A servo motor hangs shaft-down in a robot's turret and must drive a gear that lies beyond the end of its shaft. This part bridges the distance. All distances are from the motor's face.

- Shaft: Ø22, 55 mm long, with a 6 mm key from 12 to 32 mm and an M6 thread, 17 mm deep, in its end. The motor's pilot stands 6 mm proud.
- Driven gear: module 2, 73 teeth, 20°, 16 mm wide, from 85 to 101 mm, at 100 mm centres.
- The ratio is 73:27.
- Room: a Ø66 well from 28 to 106 mm. The part goes in and out with the motor.
- Torque: 14 N m at peak, reversing, up to about 2,800 rpm.
- Play: 0.16 mm for the pair, half of it on this part.
- Grease lubrication. 200 a year.

The shaft ends at 55 mm and the gear starts at 85 mm, so I make the pinion and its extension in one piece. A Ø38 sleeve starts at 7 mm, just clear of the motor's pilot, and carries 27 teeth at its far end. They run from 84 to 102 mm, 1 mm past the gear on each side. Their tips at Ø58 leave 4 mm to the wall of the well.

The tooth force is 14 N m / 27 mm = 520 N. Steel 42CrMo4, quenched and tempered, carries that easily. The hobbed teeth are induction hardened against wear and left unground, each 0.08 mm thin.

The key takes the torque. A long M6 screw through the middle pulls the pinion against the shaft's end, and its head sits in an 11 mm bore below the tooth face. The keyway runs out into a cross hole of 8 mm.

CAD program (CadQuery, mm):

```python
"""J1 pinion, drawn upside down: z = 0 is the motor's face, and heights run along the shaft toward the teeth."""

import math
import cadquery as cq

LEAD = 0.5  # lead-in chamfers
SKIRT_LOW = 205
J1_MOTOR_FACE = 335
MODULE, PINION_TEETH, GEAR_WIDE, BACKLASH = 2, 27, 16, 0.08  # the backlash comes off each gear; the teeth are hardened and not ground
MOTOR_SHAFT, MOTOR_SHAFT_LONG = 22, 55
CYCLOID_TAIL = -26


def polar(radius, angle):
    return radius * math.cos(math.radians(angle)), radius * math.sin(math.radians(angle))


def involute(plane, teeth):
    """A spur gear of 20 degrees, with a tooth on +X."""
    pitch = MODULE * teeth / 2
    base, root, tip = pitch * math.cos(math.radians(20)), pitch - 1.25 * MODULE, pitch + MODULE

    def unrolled(r):
        a = math.acos(base / r)
        return math.tan(a) - a

    def half(r):
        return math.degrees((math.pi * MODULE / 2 - BACKLASH) / (2 * pitch) + unrolled(pitch) - unrolled(max(r, base)))

    radii = [root + (tip - root) * k / 5 for k in range(6)]
    wire = plane.moveTo(*polar(root, -half(root)))
    for k in range(teeth):
        at = 360 * k / teeth
        if k:
            wire = wire.lineTo(*polar(root, at - half(root)))
        wire = (
            wire.spline([polar(r, at - half(r)) for r in radii[1:]], includeCurrent=True)
            .threePointArc(polar(tip, at), polar(tip, at + half(tip)))
            .spline([polar(r, at + half(r)) for r in radii[-2::-1]], includeCurrent=True)
        )
    return wire.close()


def keyway(shaft):
    """The width of a hub's keyway, and its top from the axis."""
    wide, high = PARALLEL_KEY[shaft]
    return wide, shaft / 2 + high + 0.3


CLEARANCE = {3: 3.4, 4: 4.5, 5: 5.5, 6: 6.6, 8: 9, 10: 11, 12: 13}
PARALLEL_KEY = {8: (3, 1.2), 12: (4, 1.5), 14: (5, 2), 19: (6, 2.5), 22: (6, 2.5), 32: (5, 1.2), 36: (5, 1.2)}  # DIN 6885, low on hollow shafts: width, and height over the shaft


def stepped(start, *steps, lead=LEAD):
    """The corners of a shaft with steps of (diameter, up to), chamfered at both ends; a negative lead makes it a bore."""
    corners = []
    for d, end in steps:
        corners, start = corners + [(d, start), (d, end)], end
    (d0, low), (d1, top) = corners[0], corners[-1]
    return [(d0 - 2 * lead, low), (d0, low + abs(lead)), *corners[1:-1], (d1, top - abs(lead)), (d1 - 2 * lead, top)]


J1_GEAR = SKIRT_LOW - CYCLOID_TAIL + 3
J1_PINION_SCREW_GRIP = 38
KEY_END = 34
PINION_TOP, PINION_END = 7, J1_MOTOR_FACE - J1_GEAR + 1
PINION_TEETH_AT = PINION_END - GEAR_WIDE - 2

outside = stepped(PINION_TOP, (38, PINION_TEETH_AT), (MODULE * (PINION_TEETH + 2), PINION_END))
inside = stepped(
    PINION_TOP,
    (MOTOR_SHAFT, MOTOR_SHAFT_LONG),
    (CLEARANCE[6], MOTOR_SHAFT_LONG + J1_PINION_SCREW_GRIP),
    (11, PINION_END),
    lead=-LEAD,
)
pinion = (
    cq.Workplane("XZ")
    .polyline([(d / 2, z) for d, z in outside + inside[::-1]])
    .close()
    .revolve(360, (0, 0), (0, 1))
)

# teeth
blank = cq.Workplane("XY", origin=(0, 0, PINION_TEETH_AT)).circle(MODULE * (PINION_TEETH + 4) / 2)
gaps = involute(blank, PINION_TEETH).extrude(PINION_END - PINION_TEETH_AT)

# keyway run-out
relief = cq.Workplane("YZ", origin=(19, 0, KEY_END + 4)).circle(8 / 2).extrude(-12)

wide, top = keyway(MOTOR_SHAFT)
slot = cq.Workplane("XY", origin=(0, 0, PINION_TOP)).box(
    top, wide, KEY_END + 4 - PINION_TOP, centered=(False, True, False)
)

result = pinion.cut(gaps).cut(relief).cut(slot)
```
